- Joins a drone's outer arm to its folding hinge. Datum: arm axis at the pivot's station; x outward, y towards the pivot.
- Pivot: vertical M5 bolt at y 21, between ears 30.6 mm apart that end at x 12. Swing 0 to 111°, with a stop when folded: the opposite half's wall at x -6.5, between the ears.
- Outer arm: carbon tube 30 x 27 mm, starting at x 6; a 3 mm pin at x 20 must set its angle.
- Opposite half: a trough round the tube up to y 5, ending at x 55, with a wall at x 3.
- Lock sleeve over both: bore 36 mm, right-hand thread groove to radius 19.35, 1.8 mm wide at its floor, pitch 5, at x 23.5 on the pivot's side when locked; 12° cones of radius 19.4 at x 17.5 and 18 at x 50.
- A plug of 8.2 x 15.6 mm passes along the axis.
- Load, locked: 45 N m upward bending. Wet grass.
- 6,000 needed yearly.

A knuckle, a strap, thread ribs and a tube seat in one piece, 6,000 times a year, make this a moulding in PA6-GF30.

The strap covers the tube on the pivot's side out to x 55, and butts on the trough with a 0.1 mm gap. It carries four coarse thread ribs and a cone at each end. The sleeve thus squeezes strap and trough on the tube, and the 45 N m passes through them, not through the pivot.

The tube is held inside and out: the strap's bore leaves 0.15 mm of glue at its root, and a plug 20 mm long fits the tube's bore. The 3 mm pin hole through strap and plug fixes the angle. The way through the plug is at least 22 mm, and is countersunk where the wires bend round the fold.

The knuckle is 30.2 mm high, 0.2 mm clear of each ear. Four grooves core it out to even walls. A flat on it meets the other half at 111°.

The model, in CadQuery:

```python
"""Moving hinge."""

import math
import cadquery as cq

FOLD = 111  # all arms fold anticlockwise, seen from above
DRAFT = 1  # on walls
RIB_DRAFT = 0.6  # on ribs, posts and bores
CORE_DRAFT = 0.55  # on long cores
LEAD_IN, BREAK = 0.5, 0.3
BOND = 0.15  # the glue line round a moulding
GATE_FLAT = 0.5  # sinks a gate's vestige where another piece passes close by
TUBE_D, TUBE_BORE = 30, 27
PIVOT_Y, PIVOT_HOLE = 21, 5.1
FLANGE_FACE = 12
FLANGE_H = 19
EAR_GAP = 15.3
KNUCKLE_R, KNUCKLE_NOSE, KNUCKLE_GROOVES, KNUCKLE_GROOVE_W, KNUCKLE_CORE = 6.5, 6, (-10, -3.4, 3.4, 10), 3.6, 4.4
TUBE_END, END_RING, PLUG_L = 6, 2.8, 20  # the plug that is bonded in the outer tube
TUBE_PIN, TUBE_PIN_X = 3, 20  # through strap, tube and plug, under the sleeve: it holds the tube and sets the rotor upright
PLUG_WAY = 22
PLUG_MOUTH = 25
SHELL_R, SHELL_END, STRAP_EDGE = 17.8, 55, 10
SEAM_Y, SEAM_GAP = 5, 0.1  # the strap butts on the trough's flanks, so that the trough cannot twist away under thrust
CONE_L, CONE_ANGLE, TIP_LEAD_IN = 3, 12, 1  # the sleeve's two cones draw trough and strap shut on the tube, at their tips and at their roots
ROOT_CONE_X = 17.5
ROOT_CONE_R = 19.4
CONE_TAKE_UP = 1
THREAD_PITCH, THREAD_START, THREAD_TURNS = 5, 18.5, 4
THREAD_R, THREAD_ROOT, THREAD_CREST = 19.1, 2.4, 1.6
STRAP_ARC = 45
SLEEVE_FROM = FLANGE_FACE + 1  # the rim stands clear, so that the cones seat first
FAR = 400


def tan(degrees):
    return math.tan(math.radians(degrees))


def polar(radius, angle):
    return cq.Vector(radius * math.cos(math.radians(angle)), radius * math.sin(math.radians(angle)))


def block(x0, x1, y0, y1, high=FAR):
    """A block that reaches as far below z = 0 as above it."""
    return cq.Workplane("XY", origin=((x0 + x1) / 2, (y0 + y1) / 2, 0)).box(x1 - x0, y1 - y0, 2 * high)


def turned(points):
    """A section (x, radius) revolved about x."""
    return cq.Workplane("XZ").polyline(points).close().revolve(360, (0, 0, 0), (1, 0, 0))


def gate_flat(r):
    """The cut that sinks a gate into the -y side of a round of that radius, drafted both ways from z = 0."""
    flat = GATE_FLAT - r
    lean = r * tan(DRAFT)
    points = [(-2 * r, -r), (flat + lean, -r), (flat, 0), (flat + lean, r), (-2 * r, r)]
    return cq.Workplane("YZ").polyline(points).close().extrude(r)


def thread_rib():
    """A piece of the lock thread about x, with its middle at +y and THREAD_START."""
    sunk = 0.5
    flare = (THREAD_ROOT - THREAD_CREST) / (THREAD_R - SHELL_R) * sunk
    inner, wide = SHELL_R - sunk, THREAD_ROOT + flare
    path = cq.Wire.makeHelix(THREAD_PITCH, THREAD_PITCH * 2 * STRAP_ARC / 360, inner)
    return (
        cq.Workplane("XZ")
        .polyline([(inner, -wide / 2), (THREAD_R, -THREAD_CREST / 2), (THREAD_R, THREAD_CREST / 2), (inner, wide / 2)])
        .close()
        .sweep(path, isFrenet=True)
        .rotate((0, 0, 0), (0, 0, 1), -STRAP_ARC)
        .rotate((0, 0, 0), (1, 1, 1), 120)  # from about z to about x
        .translate((THREAD_START - THREAD_PITCH * STRAP_ARC / 360, 0, 0))
    )


PLUG_FACE = TUBE_END - END_RING + 0.8  # the end ring's back, round the plug's way


def root_cone(x):
    """The radius of the cone at the sleeve's mouth."""
    return ROOT_CONE_R + (ROOT_CONE_X - x) * tan(CONE_ANGLE)


def lock_shell(start, y_from, y_to):
    """A slice of the round that trough and strap make together, with a cone at its root and one at its chamfered tip."""
    end, tip = SHELL_END - TIP_LEAD_IN, SHELL_R - CONE_L * tan(CONE_ANGLE)
    heel, toe = FLANGE_FACE - 0.9, ROOT_CONE_X - CONE_TAKE_UP
    whole = turned([
        (start, 0),
        (SHELL_END, 0),
        (SHELL_END, tip - TIP_LEAD_IN),
        (end, tip),
        (end - CONE_L, SHELL_R),
        (toe + root_cone(toe) - SHELL_R, SHELL_R),
        (toe, root_cone(toe)),
        (SLEEVE_FROM, root_cone(SLEEVE_FROM)),
        (heel, FLANGE_H - LEAD_IN),
        (heel - BREAK, SHELL_R),
        (start, SHELL_R),
    ])
    return whole.intersect(block(0, FAR, y_from, y_to))


def plug_way():
    """The wires' way through the plug that is bonded in the outer tube."""
    end = TUBE_END + PLUG_L
    return turned([(0, 0), (end, 0), (end, PLUG_WAY / 2 + end * tan(DRAFT)), (0, PLUG_WAY / 2)])


def strap_bed():
    """The strap's bore, in which the outer tube is bedded in epoxy."""
    r = TUBE_D / 2 + BOND
    return turned([(TUBE_END, 0), (SHELL_END, 0), (SHELL_END, r + (SHELL_END - TUBE_END) * tan(CORE_DRAFT)), (TUBE_END, r)])


def knuckle_grooves():
    """The grooves that core the knuckle out; they open to +y."""
    far = 3 * SHELL_R
    flare = 2 * (far - SHELL_R) * tan(RIB_DRAFT)
    grooves = cq.Workplane("XY")
    for start, end, floor in ((-FLANGE_FACE, 0, SHELL_R), (0, FLANGE_FACE - 0.2, STRAP_EDGE + 2)):
        row = (
            cq.Workplane("XZ", origin=((start - 1 + end) / 2, far, 0))
            .pushPoints([(0, z) for z in KNUCKLE_GROOVES])
            .rect(end - start + 1 + flare, KNUCKLE_GROOVE_W + flare)
            .extrude(far - floor, taper=RIB_DRAFT)
        )
        grooves = grooves.add(row) if not grooves.solids().vals() else grooves.union(row)
    core = (
        cq.Workplane("XY")
        .moveTo(-KNUCKLE_CORE - 0.4, 0)
        .lineTo(KNUCKLE_CORE + 0.4, 0)
        .lineTo(KNUCKLE_CORE, PIVOT_Y)
        .threePointArc((0, PIVOT_Y + KNUCKLE_CORE), (-KNUCKLE_CORE, PIVOT_Y))
        .close()
        .extrude(EAR_GAP, both=True)
    )
    shell = cq.Workplane("YZ").circle(SHELL_R + BREAK / 2).extrude(SHELL_END)
    return grooves.cut(core).cut(shell)


back, front, high = TUBE_END - END_RING, FLANGE_FACE - 0.4, EAR_GAP - 0.2
stop = 180 - FOLD  # the flat that meets the fixed half when the arm is folded
heel = cq.Vector(0, PIVOT_Y) + polar(KNUCKLE_R, stop)
toe = heel + polar(KNUCKLE_NOSE, stop - 90)
under = PIVOT_Y - KNUCKLE_R

half = (
    cq.Workplane("XY")
    .moveTo(0, under)
    .lineTo(back - 0.5, under)
    .tangentArcPoint((back, under - 0.5), relative=False)
    .lineTo(back, STRAP_EDGE)
    .lineTo(front, STRAP_EDGE)
    .lineTo(front, SHELL_R + 0.5)
    .lineTo(toe.x, toe.y)
    .lineTo(heel.x, heel.y)
    .threePointArc((-KNUCKLE_R, PIVOT_Y), (0, under))
    .close()
    .extrude(high, taper=RIB_DRAFT)
    .mirror("XY", union=True)
)

between_ears = block(0, FAR, STRAP_EDGE + 0.3, FAR, high)
strap = lock_shell(back + 0.5, SEAM_Y + SEAM_GAP, FAR).cut(block(0, FLANGE_FACE + 0.4, 0, FAR).cut(between_ears))
half = half.union(strap).cut(knuckle_grooves())

rib = thread_rib()
for turn in range(1, 1 + THREAD_TURNS):
    half = half.union(rib.translate((THREAD_PITCH * turn, 0, 0)))

end_ring = turned([(back + 0.2, 0), (TUBE_END, 0), (TUBE_END, TUBE_D / 2), (back + 0.9, TUBE_D / 2)])
half = half.union(end_ring).cut(gate_flat(TUBE_D / 2)).cut(strap_bed())

plug_r, tip = TUBE_BORE / 2 - BOND, TUBE_END + PLUG_L
plug = turned([(TUBE_END, 0), (tip, 0), (tip, plug_r - 0.8), (tip - 1, plug_r - PLUG_L * tan(RIB_DRAFT)), (TUBE_END, plug_r)])  # bonded in the tube
half = half.union(plug).cut(plug_way())

pivot = cq.Workplane("XY", origin=(0, PIVOT_Y, 0)).circle(PIVOT_HOLE / 2).extrude(EAR_GAP, both=True)
tube_pin = cq.Workplane("XZ", origin=(TUBE_PIN_X, 0, 0)).circle(TUBE_PIN / 2).extrude(-PIVOT_Y)
# a 90 degree countersink, PLUG_MOUTH across at PLUG_FACE
mouth = turned([(PLUG_FACE - 1, 0), (PLUG_FACE + PLUG_MOUTH / 2, 0), (PLUG_FACE - 1, PLUG_MOUTH / 2 + 1)])

result = half.cut(pivot).cut(tube_pin).cut(mouth)
```
